The front half of a fur ball's coat, with the face. It is what the buyer sees first, and it is stroked every day. Positions in mm: x across, y backwards from the seam plane, z up from the floor.

Requirements:
- Cover a foam half ball 104 wide, top at z 89.5, front at y −40.5, with a flat seat at z 0.6.
- Meet the back panel on y = 0, where it is machine-sewn inside out. A gap underneath stays open to pull the coat over the ball, and is then ladder-stitched by hand.
- Leave room for a care label, 14 wide and 0.3 thick, that is stitched on along the seam underneath and lies backwards.
- Leave two eyes free at x ±17, z 43. Each has a round surround, 26 across, that presses the cloth's edge into a tube mouth 26.6 across, from y −37 down to a floor at y −34. The edge is glued in there, and a bead round the surround, 26.3 across, pinches it against the wall. Four snap tabs with barbs, 24.6 across, must pass through.
- No hair over the eyes.
- The ball must sit steadily on its underside.
- 150,000 a year; hand sewing is scarce.

One piece of fabric, set over a form, takes the double curve without darts. That leaves a single seam for the machine, on a 5 mm allowance turned inwards. Only its gap underneath is left to the hand.

The eye openings are punched after forming, 24.8 across, so the 24.6 barbs just pass. Round each hole the cloth turns 3 mm down the tube's wall and 0.9 in over its floor. The glue thus has a lap of 3.9. The surround pinches only the part on the wall; over the floor it stands 0.4 clear of the cloth.

The pile ends 0.7 from the surround, so it can't hang over the eye. From there it runs outwards and back to the seam in ten courses of strands, 1.5 wide, clumped into tufts up to 2.2 high. On the middle line the two sides meet in a parting.

Below z 15 the pile lies ever flatter, and underneath it is pressed nearly flat, so the ball rests on its seat and not on springy tufts.

The part in CadQuery (millimetres):

```python
"""Face fur. The functions and sizes serve the back panel too, with its charging port and hanging loop; side picks the face."""

import math
import cadquery as cq

FRONT, REAR = -1, 1  # the halves part on y = 0
COAT = {"half": 52.5, "mid": 38, "up": (52, 2.1), "down": (41, 2.05), FRONT: (41, 2.4, 5), REAR: (47, 2.15, 8)}  # under the pile; the floor cuts a flat seat
CLOTH = 0.3
STRAND_W, STRAND_STAGGER, COURSES = 1.5, 0.26, 10  # COURSES: strands in line from an eye to the seam
STRAND_SLOPE = 55  # the steepest flank that the cloth follows
TUFT_H, TUFT_SWAY, FRINGE_H, PRESSED_H = 2.2, 1, 1, 15  # PRESSED_H: below this height the pile lies ever flatter
SEAM = 5  # each panel's seam allowance, turned in between the paddings
COMB = {FRONT: (0.26, 0, 0.22), REAR: (0, -0.13, 0.19)}  # centre and radius of the first course, in right angles from the pole
TUCK = 0.7  # the pile ends this far from a surround, and doesn't hang over it
PUNCH_REACH = 6  # each way from the cloth
EYE_X, EYE_Z, EYE_Y = 17, 43, -35  # EYE_Y: the face of a white ring in each eye, RIM_T in front of the floor of the tube's mouth
EYES = [(-EYE_X, EYE_Z), (EYE_X, EYE_Z)]
SURROUND_D = 26
RIM_T = 1
EYE_HOLE = 24.8
CUFF_H = 3
EYE_LAND = EYE_Y + RIM_T  # the floor of the tube's mouth
RIBBON_T = 0.5
LOOP_LEAN = 24
BAR_Y = 19.2
BAR_Z = 80.5
LOOP_HOLES, LOOP_HOLES_AT = [(-3.4, 0, 6.4), (0, 0, 6.2), (3.4, 0, 6.4)], 7.5  # a long opening is a row of punchings (x, y, diameter)
LABEL = (14, 24, 0.3)
SEAT_Z = CLOTH + LABEL[2]  # the flat underside of the padding
CLEAR_D = 2.4
PORT_Z = 36
PORT_LAND = 40
PORT_PLATE = (31, 19, 3.2)
PORT_SCREWS = [(0, -6.4), (0, 6.4)]
USB_X = -4.9
KEY_X = 6.5
KEY_FLANGE_D = 7
LIGHT_AT = (-7, 4.6)
PORT_CLOTH_HOLES = [(USB_X - 2.4, 0, 6.6), (USB_X + 2.4, 0, 6.6), (LIGHT_AT[0], -LIGHT_AT[1], 3.2), (KEY_X, 0, KEY_FLANGE_D + 1), *((*at, CLEAR_D) for at in PORT_SCREWS)]


def facing(side, y, x=0, z=0):
    """The plane across the ball at y that looks to the front or the rear."""
    return cq.Plane(origin=(x, y, z), xDir=(1, 0, 0), normal=(0, side, 0))


def reach(a, b, fullness, angle):
    """The radius of an oval with the half axes a and b; fullness 2 is an ellipse."""
    return (abs(math.cos(angle) / a) ** fullness + abs(math.sin(angle) / b) ** fullness) ** (-1 / fullness)


def girth(shape, inset, turn):
    high, fullness = shape["up" if math.sin(turn) > 0 else "down"]
    return reach(shape["half"] - inset, high - inset, fullness, turn)


def depth(shape, side, x, z):
    """The y of a ball's front or rear face."""
    deep, fullness, rise = shape[side]
    y = deep
    for _ in range(10):
        above = z - shape["mid"] - rise * (y / deep) ** 2
        y = deep * (1 - (math.hypot(x, above) / girth(shape, 0, math.atan2(above, x))) ** fullness) ** (1 / fullness)
    return side * y


LOOP_PLACE = cq.Location((0, BAR_Y, BAR_Z), (1, 0, 0), -LOOP_LEAN)
COAT_HOLES = {FRONT: [(facing(FRONT, EYE_LAND, *eye), [(0, 0, EYE_HOLE)]) for eye in EYES],
              REAR: [(facing(REAR, PORT_LAND, 0, PORT_Z), PORT_CLOTH_HOLES), (cq.Plane(LOOP_PLACE * cq.Location((0, RIBBON_T / 2, LOOP_HOLES_AT))), LOOP_HOLES)]}
LANDS = {FRONT: ((EYE_X, EYE_LAND, EYE_Z), SURROUND_D / 2, SURROUND_D / 2, 2, CUFF_H + 1), REAR: ((0, PORT_LAND, PORT_Z), PORT_PLATE[0] / 2, PORT_PLATE[1] / 2, 2.8, CUFF_H + 0.5)}
HEART = cq.Vector(0, 0, EYE_Z)


def root(side, u, v):
    """The point of the coat that lies u right angles across and v up from its pole."""
    turn, down = math.atan2(v, u), min(math.hypot(u, v), 1) * math.pi / 2
    deep, fullness, rise = COAT[side]
    r = reach(deep, girth(COAT, 0, turn), fullness, down)
    y, r = r * math.cos(down), r * math.sin(down)
    return cq.Vector(r * math.cos(turn), side * y, COAT["mid"] + rise * (y / deep) ** 2 + r * math.sin(turn))


def outward(p):
    return (p - HEART).normalized()


def scatter(*numbers):
    """0 to 1, without a pattern."""
    return math.acos(math.cos(sum(k * n for k, n in zip((129, 782, 377), numbers)))) / math.pi


def tuft(p):
    """How high the pile lies over a root: it clumps."""
    return TUFT_H * (1 + math.sin(p.x / 2.2 + 2 * math.sin(p.z / 6)) * math.sin(p.z / 2.5 + 2 * math.sin(p.y / 5))) / 2


def raised(p, height):
    """A point moved outward; the pile that the ball sits on is pressed flat, and the label is sunk in it."""
    top = p + outward(p) * (height * min(max(p.z / PRESSED_H, 0.2), 1))
    return cq.Vector(top.x, top.y, max(top.z, SEAT_Z if p.y > -1 and abs(p.x) < LABEL[0] / 2 + 2 * STRAND_W else CLOTH))


def course(side, hand, k):
    """An arc of (angle, point) round the eye or the port, from the middle line below to the middle line above."""
    across, up, first = COMB[side]
    s = k / COURSES
    u, v, r = across * (1 - s), up * (1 - s), first + (1 - first) * s
    span, radius = math.acos(max(-u / r, -1)), COAT["half"] * math.sin(r * math.pi / 2)
    count, row = round(2 * span * radius / STRAND_W), []
    for j in range(count + 1):
        free, angle = min(j / 6, (count - j) / 6, 1) * (k < COURSES), span * (2 * j / count - 1)
        turn = angle + free * TUFT_SWAY * math.sin(7 * angle + 1.3 * k + hand) / radius
        far = r + free * STRAND_STAGGER * (math.sin(j / 2 + 4 * k) + scatter(j * j, k, hand) / 2) * (1 - first) / COURSES
        p = root(side, hand * (u + far * math.cos(turn)), v + far * math.sin(turn))
        row.append((angle, raised(p, tuft(p))))
    return row


def tuck(side, hand):
    """Three rows round a surround: the edge of the land under it, the top of the cuff, and the rim of the pile."""
    (x0, y0, z0), half, high, fullness, proud = LANDS[side]
    land, cuff, rim = [], [], []
    for angle, _ in course(side, hand, 0):
        (x, z), (x1, z1) = ((hand * (x0 + r * math.cos(angle)), z0 + r * math.sin(angle)) for r in (reach(half, high, fullness, angle) + gap for gap in (CLOTH, TUCK)))
        fringe = tuft(cq.Vector(x1, y0, z1)) / 3 + FRINGE_H * scatter(x1, 0, z1) ** 2
        land.append((angle, cq.Vector(x, y0, z)))
        cuff.append((angle, cq.Vector(x, y0 + side * CUFF_H, z)))
        rim.append((angle, cq.Vector(x1, side * (max(side * depth(COAT, side, x1, z1), side * y0 + proud) + fringe), z1)))
    return land, cuff, rim


def parting(inner, outer, end):
    """The points on the face's middle line, where the strands of an inner course run out before they reach the outer one."""
    (a0, p0), (a1, p1) = inner[end], outer[end]
    count = round(abs(p1.z - p0.z) / (1.5 * STRAND_W))
    places = [(a0 + (a1 - a0) * n / count, p0.z + (p1.z - p0.z) * n / count) for n in range(abs(p0.x) < 0.01, count)]
    return [(angle, cq.Vector(0, depth(COAT, FRONT, 0, z) - tuft(cq.Vector(0, 0, z)), z)) for angle, z in places]


def strip(inner, outer):
    """The facets between two rows."""
    facets, i, j = [], 0, 0
    while i < len(inner) - 1 or j < len(outer) - 1:
        if j < len(outer) - 1 and (i == len(inner) - 1 or inner[i][0] + inner[i + 1][0] > outer[j][0] + outer[j + 1][0]):
            facets.append((inner[i][1], outer[j][1], outer[j + 1][1]))
            j += 1
        else:
            facets.append((inner[i][1], outer[j][1], inner[i + 1][1]))
            i += 1
    return facets


def normal(facet):
    return (facet[1] - facet[0]).cross(facet[2] - facet[0]).normalized()


def spot(p):
    """A point's rounded coordinates, the same for all facets that meet there."""
    return tuple(round(c, 6) for c in p.toTuple())


def pelt(side):
    """The facets of a panel's inner face, and its seam. The nap runs from the eyes over the seam to the port."""
    facets, seam, lands, room = [], [], [], {}
    for hand in (1, -1):
        rows = [*tuck(side, hand), *(course(side, hand, k) for k in range(1, COURSES + 1))]
        for k, (inner, outer) in enumerate(zip(rows, rows[1:])):
            if side == FRONT and k in (2, 3, 4):
                outer = [*parting(inner, outer, 0), *outer, *parting(inner, outer, -1)[::-1]]
            facets += [facet[::-side * hand] for facet in strip(inner, outer)]
        seam += [p for _, p in rows[-1]][::hand][:-1]
        lands.append([p for _, p in rows[0]][::-side * hand][:-1])
        room.update({spot(p): 0 for _, p in rows[0] + rows[1] + rows[2]})
    for p, q, r in (facet[n:] + facet[:n] for facet in facets for n in range(3)):
        room[spot(p)] = min(room.get(spot(p), STRAND_W), (p - q).cross((r - q).normalized()).Length)
    room.update({spot(p): STRAND_W / 2 for p in seam})
    # Single strands stand out of their tuft, as far as the room beside them lets them
    top = {at: raised(cq.Vector(*at), wide * math.tan(math.radians(STRAND_SLOPE)) * scatter(*at) ** 2) for at, wide in room.items()}
    facets += lands if side == FRONT else [lands[0] + lands[1]]
    return [[top[spot(p)] for p in facet] for facet in facets], [top[spot(p)] for p in seam]


def polygon(points):
    return cq.Wire.makePolygon(points, close=True)


def pelt_faces(side, thickness):
    """The faces and the seam of a panel, at that distance from its inner face."""
    facets, seam = pelt(side)
    normals = {}
    for facet in facets:
        for p in facet:
            normals[spot(p)] = normals.get(spot(p), cq.Vector(0, 0, 0)) + normal(facet)

    def lifted(p):
        n = normals[spot(p)].normalized()
        if abs(p.y) < 0.001:  # the allowance turns in here
            return p + cq.Vector(n.x * thickness, side * (CLOTH - thickness), n.z * thickness)
        return p + cq.Vector(n.x, side if p.y == LANDS[side][0][1] else n.y, n.z) * thickness
    return [cq.Face.makeFromWires(polygon([lifted(p) for p in facet])) for facet in facets], polygon([lifted(p) for p in seam])


def raw_edge(y):
    """Where a seam allowance ends, inside the coat."""
    turns = [math.radians(a) for a in range(0, 360, 6)]
    return [cq.Vector(girth(COAT, SEAM, t) * math.cos(t), y, max(COAT["mid"] + girth(COAT, SEAM, t) * math.sin(t), SEAT_Z + SEAM)) for t in turns]


side = FRONT

(outside, fold), (inside, seam) = pelt_faces(side, CLOTH), pelt_faces(side, 0)
outer_edge, inner_edge = raw_edge(0), raw_edge(side * CLOTH)
allowance = [cq.Face.makeFromWires(fold, [polygon(outer_edge)]), cq.Face.makeFromWires(seam, [polygon(inner_edge)])]
for n in range(len(outer_edge)):
    allowance.append(cq.Face.makeFromWires(polygon([outer_edge[n - 1], outer_edge[n], inner_edge[n], inner_edge[n - 1]])))

fur = cq.Workplane(obj=cq.Solid.makeSolid(cq.Shell.makeShell([*outside, *inside, *allowance])))
for plane, holes in COAT_HOLES[side]:
    for x, y, d in holes:
        punch = cq.Workplane(plane).workplane(offset=-PUNCH_REACH).moveTo(x, y).circle(d / 2).extrude(2 * PUNCH_REACH)
        fur = fur.cut(punch, clean=False)

result = fur
```
